A small gearmotor lies on a toy car's circuit board and must be held there; 20,000 holders are needed a year. Take z = 0 on the board and y = 0 at the gearbox's rear face, with y pointing out to the wheel. The can is 12 wide with flats 10 apart, and runs back to y = -14; the gearbox's rear plate, 12 x 10, fills y = 0 to 0.8, and the next plate starts at y = 3. Between them a gear and a pillar rise to 0.5 and 0.7 below the top, 3 to 4 mm either side of the middle. The board ends at y = 0 and has 2.2 mm holes at x = ±9.6, y = -5.75. A battery box rests on the holder at z = 12.2, with a peg 2.6 across and 1.6 long at x = 0, y = -5.75. The motor stalls at 37 mN m, and a child may pull its shaft outward with 20 N.

The motor must neither turn, lift nor slide out. A saddle moulded in ABS drops over the can from above, with its ears flat on the board, so the screws don't bend it. Each ear has a pocket for an M2 nut, and the screws come from below.

The saddle has 0.1 play. Two crush ribs under the roof reach 0.1 below the can's top and take up the moulding's scatter.

For the pull, a tongue 6 wide runs out over the rear plate and ends in a lip 1.6 thick that reaches 1.1 down in front of it. The lip narrows to 1.6 at its foot to pass between gear and pillar. At 20 N the 2.1 thick tongue sees about 31 N mm / 4.4 mm³ + 20 / 12.6 = 9 MPa, which is low for ABS. Inward pushes, as when a wheel is fitted, end on the saddle's front face.

The roof lies at 12.2, with a 2.9 hole for the box's peg.

The part in build123d (millimetres):

```python
"""Motor bracket."""

from functools import cache
from build123d import *

ENDS = (-1, 1)
UP = (Align.CENTER, Align.CENTER, Align.MIN)
DOWN = (Align.CENTER, Align.CENTER, Align.MAX)
DRAFT = 1
FINE_DRAFT = 0.6  # the saddle's outer walls
CRUSH_W = 0.7
MOTOR_W, MOTOR_H = 12, 10
PLATE_T = 0.8
M2_HOLE = 2.2
BRACKET_W, BRACKET_WALL, BRACKET_ROOF, BRACKET_R = 11.5, 1.4, 2.2, 2
SADDLE_PLAY = 0.1  # round the can and at the gearbox's rear plate
SADDLE_RIB_X, SADDLE_RIB_L, SADDLE_GRIP = 2.4, 8, 0.1  # two crush ribs bear on the can's flat when the ears sit on the board
TONGUE_W, LIP_T, LIP_H, LIP_FOOT_W = 6, 1.6, 1.1, 1.6  # a lip between the gearbox's plates takes the pull on a wheel
DOWEL_D = 2.6
DOWEL_PLAY = 0.3
EAR_X, EAR_W, EAR_H, EAR_FLOOR = 9.6, 7, 3.4, 1.6
M2_NUT_AF = 4  # ISO 4032
BRACKET_H = MOTOR_H + BRACKET_ROOF
TONGUE_END = BRACKET_W / 2 + PLATE_T + SADDLE_PLAY + LIP_T


@cache
def make_motor_bracket():
    """A saddle over the motor's can, with a nut pocket in each ear. The gearbox's rear plate is caught between its +y face and its lip.

    Here y = 0 is the saddle's middle, 5.75 behind the gearbox's rear face; z = 0 is the board.
    """
    half, ceiling = MOTOR_W / 2 + BRACKET_WALL, MOTOR_H + SADDLE_PLAY
    with BuildPart() as bracket:
        with BuildSketch():
            Rectangle(2 * half, BRACKET_W)
        extrude(amount=BRACKET_H, taper=FINE_DRAFT)
        fillet(bracket.edges().group_by(Axis.Z)[-1].filter_by(Axis.Y), BRACKET_R)
        with BuildSketch():
            SlotCenterToCenter(2 * EAR_X, EAR_W)
        extrude(amount=EAR_H, taper=DRAFT)
        with BuildSketch(Plane.XZ):
            with Locations((0, MOTOR_H / 2)):
                Circle(MOTOR_W / 2 + SADDLE_PLAY)
            Trapezoid(MOTOR_W + 4 * SADDLE_PLAY, MOTOR_H / 2, 90 - DRAFT, align=(Align.CENTER, Align.MIN))
            Rectangle(2 * half, 2 * ceiling, mode=Mode.INTERSECT)
        extrude(amount=BRACKET_W, both=True, mode=Mode.SUBTRACT)
        with BuildSketch(Plane.XZ):  # crush ribs
            with Locations(*[(end * SADDLE_RIB_X, ceiling) for end in ENDS]):
                Polygon((-CRUSH_W / 2, 0), (0, -SADDLE_PLAY - SADDLE_GRIP), (CRUSH_W / 2, 0), align=None)
        extrude(amount=SADDLE_RIB_L / 2, both=True)
        with Locations((0, TONGUE_END, BRACKET_H)):
            Box(TONGUE_W, TONGUE_END, BRACKET_H - ceiling, align=(Align.CENTER, Align.MAX, Align.MAX))
        with BuildSketch(Plane.XZ.offset(-TONGUE_END)):  # the lip tapers to clear the first gear and the pillar
            Polygon((-TONGUE_W / 2, ceiling), (-LIP_FOOT_W / 2, MOTOR_H - LIP_H), (LIP_FOOT_W / 2, MOTOR_H - LIP_H), (TONGUE_W / 2, ceiling), align=None)
        extrude(amount=LIP_T)
        chamfer(bracket.edges().filter_by(Axis.X).filter_by_position(Axis.Z, MOTOR_H - LIP_H - 0.01, MOTOR_H - LIP_H + 0.01), 0.3)  # lead-in
        with Locations((0, 0, BRACKET_H)):
            Cylinder((DOWEL_D + DOWEL_PLAY) / 2, BRACKET_H - ceiling, align=DOWN, mode=Mode.SUBTRACT)
        with BuildSketch(Plane.XY.offset(EAR_FLOOR)):
            with GridLocations(2 * EAR_X, 0, 2, 1):
                RegularPolygon(M2_NUT_AF / 2 + 0.04, 6, major_radius=False, rotation=30)
        extrude(amount=EAR_H, mode=Mode.SUBTRACT)
        with GridLocations(2 * EAR_X, 0, 2, 1):
            Cylinder(M2_HOLE / 2, EAR_H, align=UP, mode=Mode.SUBTRACT)
    return bracket.part


result = make_motor_bracket()
```
